Valves, hose inlets and nozzle of a fire robot screw onto its welded stainless water pipes. This part is the threaded end of such a pipe.

Datum: the end that is welded to the pipe.
- Pipes: 88.9 x 3 mm, in one place 76 x 4 mm, all stainless steel 304.
- The mating socket has a G3 thread. Its mouth stands at 20 mm, and it takes in 24 mm of thread.
- Inside the socket a rubber washer, 72 x 85 x 10 mm, seals against this part's end.
- The socket is set to any angle within one turn. A ring 10 mm thick, with the same thread, then locks it from behind.
- Up to 40 L/s at 12 bar, often dirty.
- A hose may pull sideways with 1,500 N, 350 mm from the part.
- 300 a year.

Welding to 304 pipe and dirty water both ask for 304, turned from hollow bar.

The thread does two jobs, so it is long. It runs from 9 to 44 mm: 24 mm for the socket, and the rest for the lock ring behind it. At its root a 4 mm relief, 84.4 mm across, lets the threading tool run out.

The welded end is a collar, 92 mm across and 5 mm long. Its 1.5 mm chamfer starts level with the larger pipe and leaves room for the weld, and its length keeps that off the thread.

The bore is 70 mm, and 73 mm at its chamfered mouth. The front face then reaches from 73 to about 85 mm and backs nearly the whole washer. At 40 L/s the water passes at 10 m/s. The relief is the weakest section: the hose's 1,500 N at 350 mm bends it to 525,000 / 31,100 = 17 MPa.

CAD program (CadQuery, mm):

```python
"""Nipple."""

import cadquery as cq

G3 = 87.88
SCREWED = 24
LOCK_T = 10
STANDOUT = LOCK_T + 10
LENGTH = STANDOUT + SCREWED
COLLAR, COLLAR_T = 92, 5
BORE = 70
GROOVE_ROOT, GROOVE_W = 84.4, 4
LEAD = 1.5

collar_r, thread_r, bore_r, root_r = COLLAR / 2, G3 / 2, BORE / 2, GROOVE_ROOT / 2
step_lead = (collar_r - thread_r) / 2  # chamfer on the collar's shoulder

half_section = [
    # outside, from the collar up
    (collar_r - LEAD, 0),
    (collar_r, LEAD),
    (collar_r, COLLAR_T - step_lead),
    (collar_r - step_lead, COLLAR_T),
    # thread runout groove
    (root_r, COLLAR_T),
    (root_r, COLLAR_T + GROOVE_W),
    (thread_r, COLLAR_T + GROOVE_W),
    (thread_r, LENGTH - LEAD),
    (thread_r - LEAD, LENGTH),
    # bore, from the top down
    (bore_r + LEAD, LENGTH),
    (bore_r, LENGTH - LEAD),
    (bore_r, LEAD),
    (bore_r + LEAD, 0),
]

result = (
    cq.Workplane("XZ")
    .polyline(half_section)
    .close()
    .revolve(360, (0, 0, 0), (0, 1, 0))
)
```
